The output bearing of a robot joint has to be held in the front of an aluminium can, concentric with the reducer behind it. Depths run inwards from the can's front face, in mm.

- Can: a recess 60 across and 4 deep, then a 49 bore. Six M2.5 threads on a 53.5 circle in the recess floor.
- Bearing: outer ring 44 across, from depth 4 to 9; held without squeezing it, and kept from moving forwards.
- Output hub: 35 across, turning inside the bearing and out through the front.
- A loose ring in the bore ends at depth 11.15. It must not carry the clamping force.
- Nothing may stand out of the can's face.
- Load: 300 N sideways on the output, 9 in front of the bearing's middle.
- Dry indoor use, 200 a year.

Concentricity decides the process: the spigot and the bearing seat are turned in one chucking, from 6061-T6 bar. The spigot is 48.96 mm in the can's 49 mm bore. The seat is 44.02 mm for retaining compound, and 2.5 mm of wall stands between them.

In front of the bearing a shoulder holds the outer ring. Inside 42 mm diameter it steps back 0.3 mm, so it stays off the inner ring. The front opening is 35.8 mm, 0.4 mm clear of the turning hub.

The spigot ends at depth 11, 0.15 mm short of the loose ring, so the rim seats on the can alone. The rim is 4 mm thick. Six pockets, 2.7 mm deep and open to the outside, sink the 2.5 mm screw heads below the face and leave 1.3 mm under them.

The model, in CadQuery:

```python
"""Retainer: z = 0 on the spigot's inner end, z = 11 on the front face, flush with the can's; a depth in the brief is 11 - z."""

from math import hypot
import cadquery as cq

SLIP = 0.02  # on the diameter, where a part slides home
REGISTER = 0.04  # on the diameter, for a turned spigot in a bored seat
LEAD_IN = 0.3
RELIEF = 0.3  # a shoulder steps back from the bearing ring that it must not touch
M2_5 = 2.5
CLEAR = {M2_5: 2.7}
MAIN_OD = 44
MAIN_SHOULDER = 42  # inner edge of the shoulder in front of the outer ring
MAIN_SEAT = MAIN_OD + SLIP
BOSS_BORE = 49
RETAINER_D, RETAINER_T, RETAINER_BORE, RETAINER_SPIGOT = 59.9, 4, 35.8, 7
RETAINER_SCREWS, RETAINER_PCD, RETAINER_SLOT_W, RETAINER_SLOT_DEPTH = 6, 53.5, 5.3, 2.7


def turned(points):
    """Revolves (diameter, z) or (diameter, z, chamfer) corners about an upright axis."""
    section = [(d / 2, z) for d, z in chamfered(points)]
    return cq.Workplane("XZ").polyline(section).close().revolve(360, (0, 0), (0, 1))


def chamfered(points):
    """The same corners, each chamfer written out as two."""
    out = []
    for k, (d, z, *size) in enumerate(points):
        if not size:
            out.append((d, z))
            continue
        for other in (points[k - 1], points[(k + 1) % len(points)]):
            step = size[0] / hypot((other[0] - d) / 2, other[1] - z)
            out.append((d + (other[0] - d) * step, z + (other[1] - z) * step))
    return out


top = RETAINER_SPIGOT + RETAINER_T
retainer = turned([
    (MAIN_SEAT, 0, LEAD_IN),
    (BOSS_BORE - REGISTER, 0, LEAD_IN),
    (BOSS_BORE - REGISTER, RETAINER_SPIGOT),
    (RETAINER_D, RETAINER_SPIGOT, LEAD_IN),
    (RETAINER_D, top, LEAD_IN),
    (RETAINER_BORE, top, LEAD_IN),
    (RETAINER_BORE, RETAINER_SPIGOT + RELIEF),
    (MAIN_SHOULDER, RETAINER_SPIGOT + RELIEF),
    (MAIN_SHOULDER, RETAINER_SPIGOT),
    (MAIN_SEAT, RETAINER_SPIGOT),
])
slots = (
    cq.Workplane("XY", origin=(0, 0, top))
    .polarArray(RETAINER_PCD / 2 + RETAINER_SLOT_W / 2, 0, 360, RETAINER_SCREWS)
    .slot2D(2 * RETAINER_SLOT_W, RETAINER_SLOT_W)
    .extrude(-RETAINER_SLOT_DEPTH)
)
holes = (
    cq.Workplane("XY", origin=(0, 0, RETAINER_SPIGOT))
    .polarArray(RETAINER_PCD / 2, 0, 360, RETAINER_SCREWS)
    .circle(CLEAR[M2_5] / 2)
    .extrude(RETAINER_T)
)

result = retainer.cut(slots).cut(holes)
```
